- Main plate of a small upright-landing rocket; it joins engine, legs and body. Two a year.
- Datum: engine axis, front toward -y, angles from +x.
- Engine: its upper part passes from below, 192 mm at its widest; hangs on four M8 screws at radius 124, on the x and y axes. Thrust 3.4 kN upward.
- Body tube: 611 mm inside, sixteen equally spaced radial M5 screws, the first at -97 degrees. Carries 115 kg.
- Legs, welded below: 100 mm square tubes, centres at radius 243, at 45 degrees to the axes, each with a face toward the engine. Up to 2 kN each.
- Posts, welded below: 20 mm square, at radius 128 (63 and 243 degrees) and 123 (132 and 312 degrees), each with a face toward the engine.
- Two battery boxes on top, 108 x 200 mm, at x = ±227, y = 4, each between welded curbs 4 mm thick; a 12 mm band goes round each box, its curbs and the plate.
- Small units, a drain hose and a cable gland: M4 and M5 screws and through holes, placed by their own drawings.

The plate must carry thrust from radius 124 out to the rim. I choose 12 mm 6061-T6, laser-cut. Across the weakest diameter, through the band openings, the bending stress is about 47 MPa. An 8 mm plate would reach 105 MPa, too much for welded 6061. The thickness also leaves 3.5 mm of metal on each side of the M5 rim threads.

The 194 mm centre opening gives the engine 1 mm all round. At each battery box, a 90 mm hole passes the band's inner side and cables; a 10 x 24 mm slot passes its outer side.

Sockets milled 2 mm deep underneath place and clock the legs and posts before welding. They have 0.5 mm of play a side for the tubes and 0.2 mm for the bars. The post sockets' corners are relieved, because a round cutter can't make room for the bar's sharp edges. Threads are cut after welding, so that distortion doesn't shift them.

CAD program (CadQuery, mm):

```python
"""Deck. Its underside is z = 0; DECK_TOP, DECK_Z and SHIELD_Z are heights in the whole rocket."""

import math
import cadquery as cq

DECK_D, DECK_T, DECK_TOP = 610, 12, 403
DECK_Z = DECK_TOP - DECK_T
ENGINE_OPENING = 194  # the engine's upper part passes through it
CABLE_HOLE_D, CABLE_HOLE_X = 90, 185
BAND_SLOT_W, BAND_SLOT_L = 10, 24
RIM_HOLES, RIM_START, RIM_DEPTH = 16, -97, 10  # M5, for the body tube
SOCKET_DEPTH, LEG_SOCKET_PLAY, POST_SOCKET_PLAY, SOCKET_CUTTER = 2, 0.5, 0.2, 6  # milled under the deck to place and clock legs and posts; play a side
LEG_W = 100
LEG_CORNER = 3
LEG_R = 243
LEG_ANGLES = (45, 135, 225, 315)
POST_W = 20
POSTS = ((128, 243), (123, 312), (128, 63), (123, 132))  # radius and angle
CURB_T = 4
SHIELD_Z = 355
SHIELD_AT = (-56, -252)
SHIELD_TURN = 13
SHIELD_HOLES = ((50, 10), (128, 20), (20, 76))
VANE_ANGLES = (270, 0, 90, 180)  # front, right, rear, left
MOUNT_R = 124
DRAIN_AT = (130, 130)
DRAIN_HOLE = 6
BOX_X = 227
BOX_Y = 4
BOX_W = 108
POWER_RELAY_AT = (0, 152)
POWER_RELAY_SCREWS = 60
STATION_AT = (30, 231)
STATION_SCREWS = 80
STATION_GLAND_D = 16
CELL_BOX_AT = (-131, 167)
BOX_STUDS = 84
RELAY_STUDS = 50
RELAY_AT = (-105, -252)
RELAY_TURN = -16
DRIVER_AT = (70, -200)
DRIVER_TURN = 3
DRIVER_SCREWS = 50
COIL_AT = (167, -122)
COIL_TURN = -27
COIL_SCREWS = ((-14, -22), (16, -22))
PITCH = {3: 0.5, 4: 0.7, 5: 0.8, 6: 1.0, 8: 1.25}
CLEAR = {3: 3.2, 4: 4.5, 5: 5.5, 6: 6.6, 8: 9}


def polar(r, angle):
    return r * math.cos(math.radians(angle)), r * math.sin(math.radians(angle))


def at(place, x, y, z=0):
    """A point of a placed piece, in the product's frame."""
    return (place * cq.Location((x, y, z))).toTuple()[0]


def turned_place(x, y, z, angle):
    return cq.Location((x, y, z), (0, 0, 1), angle)


def radial(angle, r, z):
    """A frame whose z points away from the engine's axis."""
    return cq.Location(cq.Plane((*polar(r, angle), z), (*polar(1, angle + 90), 0), (*polar(1, angle), 0)))


def turned(points):
    """A solid of revolution about z, from corners (r, z)."""
    return cq.Workplane("XZ").polyline(points).close().revolve(360, (0, 0), (0, 1))


def drill_depth(d, depth):
    return depth + 3 * PITCH[d]


def tapped_hole(d, depth):
    """The room of a blind tapped hole that runs down from z = 0."""
    core, bottom = (d - PITCH[d]) / 2, drill_depth(d, depth)
    return turned([(0, 0), (0, -bottom - 0.6 * core), (core, -bottom), (core, -depth), (d / 2, -depth), (d / 2, 0)])


SHIELD = turned_place(*SHIELD_AT, SHIELD_Z, SHIELD_TURN)
RELAY = turned_place(*RELAY_AT, DECK_TOP, RELAY_TURN)
DRIVER = turned_place(*DRIVER_AT, DECK_TOP, DRIVER_TURN)
COIL = turned_place(*COIL_AT, DECK_TOP, COIL_TURN)
CELL_BOX = cq.Location((*CELL_BOX_AT, DECK_TOP))
POWER_RELAY = cq.Location((*POWER_RELAY_AT, DECK_TOP))
STATION = cq.Location((*STATION_AT, DECK_Z))
LEGS = [turned_place(*polar(LEG_R, a), 0, a) for a in LEG_ANGLES]
POST_PLACES = [turned_place(*polar(r, a), 0, a) for r, a in POSTS]
MOUNT_HOLES = [polar(MOUNT_R, a) for a in VANE_ANGLES]
SHIELD_STUDS = [at(SHIELD, *p)[:2] for p in SHIELD_HOLES]
BOX_STUD_HOLES = [at(CELL_BOX, s * BOX_STUDS / 2, 0)[:2] for s in (-1, 1)]
RELAY_STUD_HOLES = [at(RELAY, s * RELAY_STUDS / 2, 0)[:2] for s in (-1, 1)]
COIL_HOLES = [at(COIL, *p)[:2] for p in COIL_SCREWS]
DRIVER_HOLES = [at(DRIVER, 0, s * DRIVER_SCREWS / 2)[:2] for s in (-1, 1)]
POWER_RELAY_HOLES = [at(POWER_RELAY, s * POWER_RELAY_SCREWS / 2, 0)[:2] for s in (-1, 1)]
STATION_HOLES = [at(STATION, s * STATION_SCREWS / 2, 0)[:2] for s in (-1, 1)]
DECK_THREADS = {8: MOUNT_HOLES, 5: SHIELD_STUDS + BOX_STUD_HOLES, 4: RELAY_STUD_HOLES + COIL_HOLES + POWER_RELAY_HOLES}
DECK_HOLES = {CLEAR[4]: DRIVER_HOLES + STATION_HOLES, DRAIN_HOLE: [DRAIN_AT]}
RIM_ANGLES = [RIM_START + k * 360 / RIM_HOLES for k in range(RIM_HOLES)]

LEG_SOCKET, POST_SOCKET = LEG_W + 2 * LEG_SOCKET_PLAY, POST_W + 2 * POST_SOCKET_PLAY
SOCKET_RELIEF = POST_SOCKET - SOCKET_CUTTER + 2  # the cutter runs on into the corners, to clear the post's sharp edges

slot_x = BOX_X + BOX_W / 2 + CURB_T + BAND_SLOT_W / 2 - 0.2
deck = (
    cq.Workplane("XY")
    .circle(DECK_D / 2)
    .circle(ENGINE_OPENING / 2)
    .pushPoints([(-CABLE_HOLE_X, BOX_Y), (CABLE_HOLE_X, BOX_Y)])
    .circle(CABLE_HOLE_D / 2)
    .pushPoints([(-slot_x, BOX_Y), (slot_x, BOX_Y)])
    .slot2D(BAND_SLOT_L, BAND_SLOT_W, 90)
    .pushPoints([STATION_AT])
    .circle(STATION_GLAND_D / 2 + 0.5)
    .extrude(DECK_T)
)
for group in (DECK_THREADS, DECK_HOLES):
    for d, holes in group.items():
        deck = deck.cut(cq.Workplane("XY").pushPoints(holes).circle(d / 2).extrude(DECK_T))

leg_socket = (
    cq.Workplane("XY")
    .rect(LEG_SOCKET, LEG_SOCKET)
    .extrude(SOCKET_DEPTH)
    .edges("|Z")
    .fillet(LEG_CORNER + LEG_SOCKET_PLAY)
)
post_socket = (
    cq.Workplane("XY")
    .rect(POST_SOCKET, POST_SOCKET)
    .extrude(SOCKET_DEPTH)
    .rarray(SOCKET_RELIEF, SOCKET_RELIEF, 2, 2)
    .circle(SOCKET_CUTTER / 2)
    .extrude(SOCKET_DEPTH)
)
for place in LEGS:
    deck = deck.cut(cq.Workplane(obj=leg_socket.val().moved(place)))
for place in POST_PLACES:
    deck = deck.cut(cq.Workplane(obj=post_socket.val().moved(place)))

rim_hole = tapped_hole(5, RIM_DEPTH)
for a in RIM_ANGLES:
    deck = deck.cut(cq.Workplane(obj=rim_hole.val().moved(radial(a, DECK_D / 2, DECK_T / 2))))

result = deck
```
